- Locks a folding drone arm straight for flight. It is worked by a gloved hand, without tools, and can't be lost.
- Datum: the joint's butt face, x outward along the arm.
- Fixed half: a nose threaded M50 × 2 from x = -18 to 0. Hinge ears end at x = -24.
- Moving half: a flange 47.4 mm across from x = 0 to 5.8, then a 45° cone down to 43 mm at x = 8. From there runs a 40 mm tube, with three rivet heads at x = 18 that stand 1.3 mm proud.
- To fold, the part must clear the joint and stay parked further out on the tube.
- Load: 156 N up at x = 343, so 53.5 N m at the joint.
- It must not shake loose in flight. Mud and spray. 8,000 a year.

A union nut suits this: it draws flange and nose face to face, so the joint has no play to rattle. An internal 45° cone bears on the flange's cone and centres it while pulling. The thread engages over 16 mm, eight turns, and can go on 2 mm further as the faces wear.

The grip comes from the stock. A 6061-T6 extrusion, 56 mm across with 36 flutes, is sawn to 62 mm, and only the bore, thread and tapered outer end are turned. It is anodised against wear.

Behind the cone the bore widens to pass the rivet heads. The outer lip then runs 0.2 mm clear of the tube. A groove there holds a 40 × 2 O-ring, squeezed by 0.3 mm. Its drag, roughly 0.3 N m, keeps a slack sleeve from spinning off and holds it where it is parked. It adds little to a tight one: that is held by friction on the cone and in the thread, which climbs only 0.7°. Whether a hand-tight sleeve stays tight when wet and shaken must be tested before it flies.

The model, in build123d:

```python
"""Lock sleeve."""

from functools import cache
from build123d import *

LEAD_IN = 0.5
TUBE_D = 40
PIN_X = 332
LOCK_D = 50
LOCK_THREAD = 18
SLEEVE_X, SLEEVE_LENGTH, SLEEVE_R, SLEEVE_RIBS = 343, 62, 28, 36
JOINT_X = 365
OUTER_X = 373
BUTT_R = 23.7
SHOULDER_R = 21.5


def outline(points, plane=Plane.XY, radius=0):
    """A polygon on a plane, facing along its normal, with rounded corners."""
    turning = sum(a[0] * b[1] - b[0] * a[1] for a, b in zip(points, [*points[1:], points[0]]))
    face = Face(Wire.make_polygon([(x, y, 0) for x, y in (points if turning > 0 else points[::-1])]))
    return plane * (face.fillet_2d(radius, face.vertices()) if radius else face)


def upright(profile):
    """A section of (radius, z), to be turned about Z."""
    return outline(profile, Plane.XZ)


NOSE_FROM = SLEEVE_X - PIN_X
NOSE_TO = JOINT_X - PIN_X
STUB_FROM = OUTER_X - PIN_X
SHOULDER_FROM = STUB_FROM - (BUTT_R - SHOULDER_R)  # a cone of 45 degrees
TAKE_UP = 2
SLEEVE_THREAD, SLEEVE_SEAT = NOSE_TO - LOCK_THREAD + TAKE_UP - NOSE_FROM, SHOULDER_FROM - NOSE_FROM
SLEEVE_WAIST, SLEEVE_RELIEF, SLEEVE_RELIEF_R, SLEEVE_LIP = SHOULDER_R + 0.1, (34, 52), 23.6, TUBE_D / 2 + 0.2
O_RING_AT = 57.5
O_RING_GROOVE = (21.7, 2.6)
SLEEVE_OUTSIDE = [(23.9, SLEEVE_LENGTH), (24.9, SLEEVE_LENGTH - 1), (25.2, 54), (SLEEVE_R, 40)]
SLEEVE_MOUTH = [(LOCK_D / 2 + 0.2 + LEAD_IN, 0), (LOCK_D / 2 + 0.2, LEAD_IN), (LOCK_D / 2 + 0.2, SLEEVE_THREAD)]
SLEEVE_CONE = [(BUTT_R, SLEEVE_SEAT), (SLEEVE_WAIST, SLEEVE_SEAT + BUTT_R - SLEEVE_WAIST)]


@cache
def sleeve_section():
    """The fluted extrusion."""
    with BuildSketch() as section:
        Circle(SLEEVE_R)
        with PolarLocations(SLEEVE_R + 0.5, SLEEVE_RIBS):
            Circle(1.5, mode=Mode.SUBTRACT)
        Circle(SLEEVE_LIP - 0.7, mode=Mode.SUBTRACT)
    return section.face()


@cache
def make_lock_sleeve():
    """A union nut along z, which points outward along the arm; its mouth, z = 0, lies at x = -22 from the joint's butt face.
    It screws onto the fixed half's nose, and its cone centres the moving half's flange and draws it against the nose.
    An O-ring drags on the tube, so that a slack sleeve doesn't spin off, nor a parked one slide."""
    groove, width = O_RING_GROOVE
    with BuildPart() as part:
        extrude(sleeve_section(), SLEEVE_LENGTH)
        revolve(upright([*SLEEVE_OUTSIDE, (SLEEVE_R + 1, SLEEVE_OUTSIDE[-1][1]), (SLEEVE_R + 1, SLEEVE_LENGTH)]), Axis.Z, mode=Mode.SUBTRACT)
        revolve(upright([(0, 0), *SLEEVE_MOUTH, (LOCK_D / 2, SLEEVE_THREAD), (LOCK_D / 2, SLEEVE_SEAT), *SLEEVE_CONE, (SLEEVE_WAIST, SLEEVE_RELIEF[0]),
                         *((SLEEVE_RELIEF_R, z) for z in SLEEVE_RELIEF), (SLEEVE_LIP, SLEEVE_RELIEF[1]), (SLEEVE_LIP, SLEEVE_LENGTH), (0, SLEEVE_LENGTH)]), Axis.Z,
                mode=Mode.SUBTRACT)
        with Locations((0, 0, O_RING_AT)):
            Cylinder(groove, width, mode=Mode.SUBTRACT)
    return part.part


result = make_lock_sleeve()
```
